Closes the back of a brushed motor and houses its brush gear, rear bearing and supply splices. Distances run back from the shell's end; angles anticlockwise from the horizontal, seen from the shaft end.

- Shell register 135 x 4.5 mm; notch 6.4 mm wide at 270°, out to 66.8 mm radius, 8.5 mm deep.
- Steel bearing seat ring, 45 x 16 mm, mouth at 61 mm; load 90 N. Washer and shim behind the bearing end at 77.5 mm.
- Brush plate, back face at 35.5 mm; four M4 screws on 112 mm, at 45°.
- Brushes at 0° and 180°, 23.5 mm back, changed from the side. Their snap-on covers suit 63 x 35 mm openings and seal at 71 mm radius.
- 1/2-14 NPT entry at 70°, with room for two 85 mm tails; lead bushing for a 12.7 x 11.4 mm hole in 2.3 mm wall.
- M5 through bolts at 58.5 mm radius, 112° and 292°, heads seated at 71 mm.
- Wiring box cover, a sector from 8° to 102° between 28 and 68 mm radius, seated at 76.5 mm; two M4 screws at 60 mm radius, 14° and 96°. Its 3 mm foam gasket is squeezed to 2 mm.
- Nothing beyond 112 mm. IP54. 12,000 a year.

Brushes must come out sideways with the motor in place, so the shield is a cup 74.5 mm deep with a window over each brush. It is die cast in aluminium, with slides for the windows; one casting then holds bearing, brush gear and wiring box.

The steel ring is cast into the hub. The end behind it is closed, so no dust gets in there.

The splices use depth that is free beside the hub. The wiring box is 28 mm deep under the conduit entry, because a 21.3 mm thread has to open into its side. Where the leads come in, a shelf makes it 17 mm deep, and the bushing snaps into the shelf's 2.3 mm floor.

Four pillars carry the brush plate. They are cored from behind, which keeps thick metal, and so shrinkage holes, away from their threads.

The end wall is 4 mm and the box's walls 3 mm. A 6 mm lug in the shell's notch keeps the brushes at neutral.

The part in build123d (millimetres):

```python
"""Rear shield. z = 0 is the shell's end and z runs forward, so distances back from there are negative."""

from build123d import *

BODY_D = 140
REGISTER_D = 135
CHAMFER = 0.5
INDEX_ANGLE, INDEX_R, INDEX_LUG, INDEX_L = 270, 66.2, (3.2, 6), 3.5
BODY_R = BODY_D / 2
SPIGOT_R, SPIGOT_L, ROOM_R, WALL, DRAFT = REGISTER_D / 2 - 0.03, 4, 65, 4, 1.5
BEARING_D = 40
HUB_R = 24.5
SEAT_R, RELIEF_R = BEARING_D / 2 + 0.01, 17  # H7 seat for the outer ring, and room for the inner one
BOLT_R = 58.5
BOLT_ANGLES = (112, 292)
NOTCH_W = 16
CUP_L, HEAD_SEAT = 74.5, -71
EAR_ANGLES, EAR_L, EAR_W, EAR_R, EAR_STEP = (90, 216, 324), 11, 11, 80, 3.5
PAD_R, PAD_SIZE, PAD_AT, PAD_LEDGE = 71, (92, 55.5), -28, 59.5  # raised seats of the brush covers
CONDUIT_ANGLE, CONDUIT_AT, CONDUIT_TOP, CONDUIT_PAD = 70, -58.5, 73, (30, 31.5)
CONDUIT_THREAD = 21.34
CONDUIT_DEPTH = 14
WINDOW, BRUSH_AT, CATCH_AT = (63, 35), -23.5, (58.3, 33.5)  # brush windows and the ledges beside them
DOME_END = -81.3
REAR_FLOOR = -77.5
REAR_HUB_END = -61
REAR_HUB_R, SEAT_RING_D, SEAT_RING_L = 26, 45, 16  # a steel ring is cast in for the sliding bearing
PILLAR_CIRCLE, PLATE_AT, PLATE_T = 112, -31.5, 4
BOX_ANGLES = (8, 102)
BOX_RADII = (28, 68)
BOX_GAP = 2
BOX_LAND, BOX_WALL, BOX_FLOOR, BOX_SHELF, SHELF_ANGLE, BOSS_CORE_AT = 4, 3, -46.5, -57.5, 52, 10
BOX_SCREW_R = 60
BOX_SCREW_ANGLES = (14, 96)
BOX_SCREW_L = 10
BOX_STOP_D = 7
BUSHING_HOLE = 12.7
BUSHING_FLATS = 11.4
BUSHING_PANEL = 2.3
BUSHING = Rot(0, 0, 30) * Pos(44, 0, BOX_SHELF) * Rot(180, 0, 90)
HOOK_W = 16


def turned(points, radius=0, corners=(), mode=Mode.ADD):
    """Revolves an outline of (radius, z) points about z; the points numbered in corners are rounded."""
    with BuildSketch(Plane.XZ) as section:
        Polygon(*points, align=None)
        if corners:
            fillet([section.vertices().sort_by_distance(points[i])[0] for i in corners], radius)
    revolve(section.sketch, Axis.Z, mode=mode)


def radial(angle, radius, z):
    """A place that faces outward from the axis, with its y along the axis."""
    return Rot(0, 0, angle) * Pos(radius, 0, z) * Plane.YZ.location


def bolt_places(z):
    return [Rot(0, 0, angle) * Pos(BOLT_R, 0, z) for angle in BOLT_ANGLES]


def box_screw_places(z):
    return [Rot(0, 0, angle) * Pos(BOX_SCREW_R, 0, z) for angle in BOX_SCREW_ANGLES]


def index_lug(tip, root):
    """The lug beyond a shield's spigot; it runs down the inside as a rib."""
    with BuildSketch(Rot(0, 0, INDEX_ANGLE) * Pos(INDEX_R - INDEX_LUG[0] / 2, 0, tip)) as section:
        RectangleRounded(*INDEX_LUG, 1)
    extrude(section.sketch, amount=root - tip, taper=-1)


def box_outline(inset=0, corner=3):
    """The wiring box cover's sector, or one that lies so far inside it."""
    first, last = BOX_ANGLES
    with BuildSketch() as sector:
        Circle(BOX_RADII[1])
        Circle(BOX_RADII[0], mode=Mode.SUBTRACT)
        Polygon((0, 0), *[Vector(BODY_D, 0).rotate(Axis.Z, a) for a in (first, (first + last) / 2, last)], align=None, mode=Mode.INTERSECT)
        offset(amount=-inset)
        if corner:
            fillet(sector.vertices(), corner)
    return sector.sketch


def box_opening():
    """Inside the cover's land, less the bosses of its screws and of the conduit entry."""
    with BuildSketch() as opening:
        add(box_outline(BOX_LAND, corner=0))
        with Locations(*box_screw_places(0)), Locations((5, 0)):
            SlotCenterToCenter(10, 12, mode=Mode.SUBTRACT)
        with Locations(Rot(0, 0, CONDUIT_ANGLE) * Pos(CONDUIT_TOP, 0)):
            Rectangle(2 * CONDUIT_DEPTH, CONDUIT_PAD[0] - 5, mode=Mode.SUBTRACT)
        fillet(opening.vertices(), 1.5)
    return opening.sketch


def box_block(outline, floor, shelf, aside):
    """The wiring box from within or without: deep under the conduit entry, and shallow where the leads come in."""
    with BuildPart() as block:
        extrude(Pos(0, 0, -CUP_L) * outline, amount=CUP_L + floor, dir=(0, 0, 1), taper=2)
        with BuildSketch(Rot(0, 0, SHELF_ANGLE) * Pos(0, -aside, shelf)):
            Rectangle(BODY_D, BODY_D, align=(Align.MIN, Align.MAX))
        extrude(amount=floor - shelf + 1, taper=-2, mode=Mode.SUBTRACT)
    return block.part


def conduit_cores(radius, side):
    """Two pins that core the corners of the conduit entry's boss, from one end."""
    with BuildSketch(*[Rot(0, 0, CONDUIT_ANGLE + angle) * Pos(radius, 0, CONDUIT_AT + side * BOSS_CORE_AT) for angle in (-8.5, 8.5)]) as pins:
        Circle(1.9)
    extrude(pins.sketch, amount=side * BOSS_CORE_AT, taper=-1)


def box_room():
    """With the bushing's hole."""
    with BuildPart() as room:
        add(box_block(box_opening(), BOX_FLOOR, BOX_SHELF, 0))
        with BuildSketch(BUSHING):
            Circle(BUSHING_HOLE / 2)
            Rectangle(BUSHING_HOLE, BUSHING_FLATS, mode=Mode.INTERSECT)
        extrude(amount=-BUSHING_PANEL)
        conduit_cores(64, -1)
    return room.part


def rear_room():
    """The inside of the rear shield, round its bearing hub and wiring box."""
    with BuildPart() as room:
        turned([(0, SPIGOT_L), (ROOM_R, SPIGOT_L), (ROOM_R - 1, WALL - CUP_L), (REAR_HUB_R + 0.5, WALL - CUP_L),
                (REAR_HUB_R, REAR_HUB_END), (0, REAR_HUB_END)], 1, [2, 3])
        with BuildSketch(Plane.XY.offset(-CUP_L)):
            with GridLocations(2 * CATCH_AT[0], 2 * CATCH_AT[1], 2, 2):
                Rectangle(8, 8)  # square ledges for the covers' hooks
        extrude(amount=CUP_L + BRUSH_AT + HOOK_W / 2 + 2, taper=0.6, mode=Mode.SUBTRACT)
        add(box_block(box_outline(BOX_LAND - BOX_WALL), BOX_FLOOR + BOX_WALL, BOX_SHELF + BUSHING_PANEL, BOX_WALL), mode=Mode.SUBTRACT)
        for side, place in zip((-1, 1), box_screw_places(BOX_SCREW_L + 2.5 - CUP_L)):  # the screws' bosses are cored
            with BuildSketch(place * Pos(0, 3 * side)):
                RectangleRounded(6, 12, 2)
            extrude(amount=22, taper=-1)
        conduit_cores(62.2, 1)
    return room.part


def rear_casting():
    parting = EAR_L - CUP_L
    with BuildPart() as shield:
        turned([(0, SPIGOT_L), (SPIGOT_R - CHAMFER, SPIGOT_L), (SPIGOT_R, SPIGOT_L - CHAMFER), (SPIGOT_R, 0), (BODY_R, 0), (BODY_R, parting),
                (BODY_R - 0.3, -CUP_L), (HUB_R + 2, -CUP_L), (HUB_R, DOME_END), (0, DOME_END)], 1, [6, 7, 8])
        with BuildPart() as pads:
            with BuildSketch(radial(0, 50, PAD_AT), radial(180, 50, PAD_AT)):
                RectangleRounded(*PAD_SIZE, 1.5)
            extrude(amount=25, taper=DRAFT)
            with BuildSketch():
                Circle(PAD_R)
                Rectangle(2 * PAD_LEDGE, BODY_D)
            extrude(amount=-CUP_L, mode=Mode.INTERSECT)
            ledges = pads.faces().filter_by(Plane.YZ).filter_by(lambda f: abs(f.center().X) > PAD_LEDGE - 1)
            fillet(ledges.edges().filter_by(lambda e: abs(e.center().Y) > PAD_SIZE[0] / 2 - 2), 1.2)
        for radius, length in (EAR_R, EAR_L - EAR_STEP), (EAR_R - EAR_STEP, EAR_L):  # three stepped ears at the closed end
            with BuildSketch(Plane.XY.offset(parting)):
                with Locations(*[Rot(0, 0, angle) * Pos(radius - 7, 0) for angle in EAR_ANGLES]):
                    RectangleRounded(14, EAR_W, 2)
            extrude(amount=-length, taper=DRAFT)
        with BuildSketch(Plane.XY.offset(-CUP_L)):
            with Locations(*[Rot(0, 0, angle) * Pos(BODY_R + 2, 0) for angle in EAR_ANGLES]):
                Circle(2.25)  # cored
        extrude(amount=EAR_L - 2.5, taper=3, mode=Mode.SUBTRACT)
        with BuildSketch(radial(CONDUIT_ANGLE, ROOM_R, CONDUIT_AT)):
            RectangleRounded(*CONDUIT_PAD, 2)
        extrude(amount=CONDUIT_TOP - ROOM_R, taper=2)
        add(rear_room(), mode=Mode.SUBTRACT)
        index_lug(SPIGOT_L + INDEX_L, WALL - CUP_L - 1)
        # pillars for the brush plate, ribs, and backing of the bolt seats
        floor = Plane.XY.offset(WALL - CUP_L - 1)
        with BuildSketch(floor):
            with PolarLocations(PILLAR_CIRCLE / 2, 4, 45):
                Circle(5.2)
                with Locations((6.5, 0)):
                    Rectangle(10, 4)
        extrude(amount=PLATE_AT - PLATE_T - floor.origin.Z, taper=1)
        with BuildSketch(floor):
            with PolarLocations((HUB_R + PILLAR_CIRCLE / 2) / 2 - 1, 4, 45):
                Rectangle(PILLAR_CIRCLE / 2 - HUB_R + 1, 3.5)
        extrude(amount=7, taper=3)
        with BuildSketch(Plane.XY.offset(-CUP_L)):
            with PolarLocations(PILLAR_CIRCLE / 2, 4, 45):
                Circle(3.2)
        extrude(amount=22, taper=2, mode=Mode.SUBTRACT)
        with BuildSketch(floor):
            with Locations(*bolt_places(0)), Locations((-1.5, 0)):
                RectangleRounded(19, NOTCH_W + 11, 3)
        extrude(amount=4.5, taper=3)
        with BuildSketch(Plane.XY.offset(HEAD_SEAT)):
            with Locations(*bolt_places(0)), Locations((NOTCH_W / 2, 0)):
                SlotCenterToCenter(NOTCH_W, NOTCH_W)
        extrude(amount=-WALL, taper=-3, mode=Mode.SUBTRACT)
        add(box_room(), mode=Mode.SUBTRACT)
        with BuildSketch(*box_screw_places(-CUP_L)):
            Circle(BOX_STOP_D / 2)  # stops that limit the gasket's squeeze
        extrude(amount=-BOX_GAP, taper=3)
        with BuildSketch(radial(0, 53, BRUSH_AT), radial(180, 53, BRUSH_AT)):
            RectangleRounded(*WINDOW, 3)
        extrude(amount=20, taper=-1, mode=Mode.SUBTRACT)
    return shield.part


with BuildPart() as shield:
    add(rear_casting())
    with Locations((0, 0, REAR_HUB_END)):  # room for the seat ring, the bearing and its shim
        Hole(SEAT_RING_D / 2, SEAT_RING_L)
        Hole(SEAT_R, REAR_HUB_END - REAR_FLOOR)
        Hole(RELIEF_R - 1, REAR_HUB_END - REAR_FLOOR + 1)
    with Locations(*bolt_places(HEAD_SEAT)):
        Hole(2.75, 5)
    with Locations((0, 0, PLATE_AT - PLATE_T)), PolarLocations(PILLAR_CIRCLE / 2, 4, 45):
        Hole(2, 10)  # M4
        Hole(1.65, 12.5)
    with Locations(*box_screw_places(-CUP_L - BOX_GAP)):
        Hole(2, BOX_SCREW_L)  # M4
        Hole(1.65, BOX_SCREW_L + 2.5)
    with Locations(radial(CONDUIT_ANGLE, CONDUIT_TOP, CONDUIT_AT)):
        Hole(CONDUIT_THREAD / 2, CONDUIT_DEPTH + 3)

result = shield.part
```
